Keep fingers and wires off a motor's belt pulley under a machine's deck.

- Datum: motor axis, at the mounting plate's motor face. The shaft points backwards.
- Plate: 64 wide, 8 thick, from 30 below the axis to the deck's underside, 34 above. Its right edge has M3 threads 12 above and below the axis, 4 back.
- Shaft end: 20.6 back. The belt, 6 wide, runs 14.5 back and leaves upwards to the left.
- The belt is changed by hand from above, through a deck opening over the pulley and over the shaft's end, with the guard in place. In use a screwed-on hood covers that opening.
- The pulley's set screw is reached with a key from the right, 6.5 back, along a slot of 5 in the plate.
- To the right, a deck opening for hands runs from 32 to 76 beside the axis and ends 30 back.
- The motor's leads need a face for an adhesive tie mount of 19 × 19.
- A wall stands 58 back, and the machine's floor lies 32.5 below the axis. 120 a year.

Two sides need closing: the right, where hands come down through the deck, and the back, where wires run. One L of 1.5 mm DC01 does both. It is laser cut, folded once and powder coated.

The side leaf lies on the plate's right edge under two M3 screws. A 5 mm hole in it lets the key through to the set screw. Behind that hole there is flat room for the tie mount.

The back leaf's inner face is 30 mm behind the datum, level with the end of the hand opening. That leaves 30 − 20.6 = 9.4 mm past the shaft's end, so the 6 mm belt slips through without taking the guard off. Top and left stay open for the belt's run; the hood keeps hands out from above, and the floor lies 3.5 mm under the guard. The guard is 62 mm high and stops 1 mm under the deck.

The part in build123d (millimetres):

```python
"""Pulley guard. Shuts the motor's pulley off from the deck's opening for hands. Origin on the motor's axis, at the plate's motor face; x points right, y up, and the shaft to -z."""

from build123d import *

RIGHT = (1, 0, 0)
BACK = (0, 1, 0)
UP = (0, 0, 1)
SHEET = 1.5
BEND_R = 1.5
CLEAR = {3: 3.4, 4: 4.5, 5: 5.5, 6: 6.6}  # ISO 273 clearance holes
DECK_T = 10
DECK_Z = 110
UNDER_DECK = DECK_Z - DECK_T
MOTOR_AT = (-598, 66)
MOTOR_PLATE = (64, 8)
PULLEY_GUARD, PULLEY_GUARD_HOLES = (66, 62, 30), 24  # the belt passes between it and the shaft's end
KEY_WAY = (5, 3)  # in the motor plate, for the key of the pulley's set screw


def about(size, middle=0):
    return middle - size / 2, middle + size / 2


def at(point, way=UP):
    """A place whose z points along way; its x stays along x where it can."""
    return Location(Plane(origin=point, x_dir=BACK if abs(way[0]) > 0.9 else RIGHT, z_dir=way))


def boss(d, points, way, length, mode=Mode.ADD):
    with Locations(*[at(p, way) for p in points]):
        Cylinder(d / 2, length, align=(Align.CENTER, Align.CENTER, Align.MIN), mode=mode)


def drill(d, points, way, depth):
    """Plain holes; a tapped hole is drawn at its thread's diameter."""
    boss(d, points, way, depth, Mode.SUBTRACT)


def outline(points, radii=()):
    """A polygon whose corners are rounded by the radii, taken in the points' order."""
    with BuildSketch() as sketch:
        with BuildLine():
            Polyline(*points, close=True)
        make_face()
        for point, radius in zip(points, radii):
            if radius:
                fillet(sketch.vertices().sort_by_distance(Vector(point))[0], radius)
    return sketch.sketch


def folded(points, t=SHEET, radii=None):
    """Section of a sheet that lies left of the line through the points; radii are the bends' inside radii."""
    line = [Vector(p) for p in points]
    normals = [(b - a).normalized().rotate(Axis.Z, 90) for a, b in zip(line, line[1:])]
    pairs = list(zip([normals[0], *normals], [*normals, normals[-1]]))
    other = [p + (a + b) * (t / (1 + a.dot(b))) for p, (a, b) in zip(line, pairs)]
    bends = [(r + t, r) if a.cross(b).Z > 0 else (r, r + t) for r, (a, b) in zip(radii or [BEND_R] * len(line), pairs[1:-1])]
    return outline(line + other[::-1], [0, *(near for near, _ in bends), 0, 0, *(far for _, far in bends[::-1])])


def prism(sketch, axis, span, mode=Mode.ADD):
    """Extrudes a sketch over a span of one axis: along x it is drawn in (y, z), along y in (x, z), along z in (x, y)."""
    plane, way = {"x": (Plane.YZ, RIGHT), "y": (Plane.XZ, BACK), "z": (Plane.XY, UP)}[axis]
    extrude(Pos(Vector(way) * min(span)) * (plane * sketch), abs(span[1] - span[0]), dir=way, mode=mode)


PULLEY_GUARD_SCREWS = [(y, -MOTOR_PLATE[1] / 2) for y in about(PULLEY_GUARD_HOLES)]

(length, high, deep), edge = PULLEY_GUARD, MOTOR_PLATE[0] / 2
with BuildPart() as piece:
    prism(folded([(edge, 2), (edge, -deep), (edge - length, -deep)]), "y", about(high, UNDER_DECK - MOTOR_AT[1] - edge))
    drill(CLEAR[3], [(edge, *p) for p in PULLEY_GUARD_SCREWS], RIGHT, SHEET)
    drill(KEY_WAY[0], [(edge, 0, KEY_WAY[1] / 2 - MOTOR_PLATE[1])], RIGHT, SHEET)

result = piece.part
```
